We need an upright plate that holds the pilot's camera at the front of a small quadcopter. It stands between two horizontal decks, each 1.5 mm thick, with 35 mm between them. Take the lens axis, midway between the decks, as datum. Each deck has two slots, 10.4 x 1.7 mm, centred 10 mm either side of the axis. Their ends are round, with 1.6 mm reliefs drilled at the corners to let in square tabs. Posts 5 mm in diameter stand 24 mm to each side and must keep all the deck clamping load.

The camera's lens holder comes from behind: a 24.6 mm round with a 5.6 mm round ear at 13 mm on each side. Ties round the posts pull the camera forward. Some owners will instead screw on a board with M2 holes on a 28 mm square. The camera weighs about 13 g and sees 25 g in a hard landing. Yearly need: 4,000.

At 25 g the camera pushes with only 0.013 x 9.81 x 25 = 3.2 N, so location matters more than strength. A flat plate of 1.5 mm phenolic laminate fits the deck slots with 0.2 mm of play, and is routed from sheet.

The body is 42 mm wide, which leaves 0.5 mm to each post. It is 34.8 mm high, 0.2 less than the gap, so the posts take the clamping and the plate is never squeezed. Two 10 mm tabs at the top and two at the bottom reach 38 mm overall and end flush with the decks' outer faces. Round 1.6 mm reliefs at their roots let the shoulders seat square.

The 25 mm hole with 6 mm ears takes the lens holder with 0.2 mm all round, and the ears stop the picture from turning. Four slanted M2 slots suit the 28 mm square and slightly smaller ones. The web between a slot and the nearest tab relief is only about 1.5 mm.

The model, in build123d:

```python
"""Nose plate, drawn lying flat: y is up, and the lens looks along +z. The rear face is at z = 0."""

import math
from build123d import *

DECK_T = 1.5
POST_H = 35
M2_CLEAR = 2.2
TAB_W, TAB_X, TAB_PLAY, RELIEF_D = 10, 10, 0.2, 1.6
NOSE_H = POST_H - TAB_PLAY  # the posts, not the nose plate, carry the top deck
NOSE_W, LENS_HOLE_D, LENS_EAR_X, LENS_EAR_D, CAMERA_PITCH = 42, 25, 13, 6, 28
CORNERS = {"front left": (-1, 1), "front right": (1, 1), "rear right": (1, -1), "rear left": (-1, -1)}
CUT = Mode.SUBTRACT
NOSE_RELIEFS = [(sx * (TAB_X + s * (TAB_W + RELIEF_D) / 2), sy * NOSE_H / 2) for sx, sy in CORNERS.values() for s in (-1, 1)]

with BuildPart() as part:
    with BuildSketch() as sketch:
        RectangleRounded(NOSE_W, NOSE_H, 1)
        with Locations((TAB_X, 0), (-TAB_X, 0)):
            Rectangle(TAB_W, POST_H + 2 * DECK_T)
        with Locations(NOSE_RELIEFS):
            Circle(RELIEF_D / 2, mode=CUT)
        Circle(LENS_HOLE_D / 2, mode=CUT)
        with Locations((LENS_EAR_X, 0), (-LENS_EAR_X, 0)):
            Circle(LENS_EAR_D / 2, mode=CUT)
        fillet([v for v in sketch.vertices() if 1 < abs(v.Y) < LENS_EAR_D], 1.5)
        with PolarLocations((CAMERA_PITCH - 1) / math.sqrt(2), 4, 45):  # M2 slots for a 32 mm board camera
            SlotCenterToCenter(2.4, M2_CLEAR, mode=CUT)
    extrude(amount=DECK_T)

result = part.part
```
